A barber chair's swivel is locked by a pad pressed on its column through a stack of disc springs. This part passes the force from an adjusting screw to the stack.

- Datum: the rear end of the stack, on its axis.
- The discs are 20 mm outside and 10.2 mm in the bore; the stack is 7.5 mm long and is squeezed by up to 0.85 mm. Its end disc bears on its outer rim. The brake pad closes the far end.
- Everything slides in a 20.5 mm bore in aluminium.
- An M6 set screw with a flat 4 mm tip pushes on the centre from behind, with 4 kN.
- The screw sits in a lever whose front face is 4 mm behind the datum at rest. Below the axis that face curves forward, towards the part's lower edge. Above the axis it comes forward too, to 2.5 mm behind the datum at the part's upper edge. The lever tilts by 3.6° as it presses.
- Dry, some dust. 400 a year.

The force arrives on a 4 mm spot and leaves at a 20 mm rim, so this is a small plate in bending. Flat on, the tip would press with 4,000 N / 12.6 mm² = 320 MPa. But the lever tilts it by 3.6°, so it bears on its lower edge, and the back yields there until about 4,000 N / (3 × 750 MPa) = 1.8 mm² carries the force. That dent is some 0.05 mm deep and takes as much off the stack's squeeze. But the lower edge runs 2 mm × sin 3.6° = 0.13 mm ahead of the tip's centre, so the stack is still squeezed by more than a tip bearing on its centre would give. At rest the tip lies flat on the steel round the dent and has no play, so the screw need not be set again for it. At the edge of the pilot a 3 mm plate sees about 420 MPa under a central force, reckoned as a strip without help from its hoop. With the force up to 2 mm off centre, the lower side takes 1 + 2 × 2 / 10 = 1.4 times that, or 590 MPa. I therefore take 42CrMo4, quenched and tempered, which yields at 750 MPa in this size, and black it.

- **Flange:** 20 mm across, with 0.25 mm of room all round in the bore.
- **Pilot:** 10 mm in diameter, to centre the discs. It is 5.5 mm long, which leaves over 1 mm to the pad with the stack fully squeezed.
- **Back:** flat over 12 mm for the screw, then coned down to a 1.5 mm rim. The bending is lower out there, and the cone gives the lever room at the upper edge and, as it tilts, at the lower edge.

It is turned with its pilot and parted off, then the back is faced and coned.

The model, in CadQuery:

```python
"""Thrust button."""

import cadquery as cq

BRAKE_D = 20
DISC_BORE = 10.2
THRUST_T = 3
THRUST_OUT = [(BRAKE_D - 8, -THRUST_T), (BRAKE_D, -1.5), (BRAKE_D, 0), (DISC_BORE - 0.2, 0), (DISC_BORE - 0.2, 5), (DISC_BORE - 1.2, 5.5)]

rim = [(0, THRUST_OUT[0][1]), *[(d / 2, z) for d, z in THRUST_OUT], (0, THRUST_OUT[-1][1])]

result = cq.Workplane("XZ").polyline(rim).close().revolve(360, (0, 0), (0, 1))
```
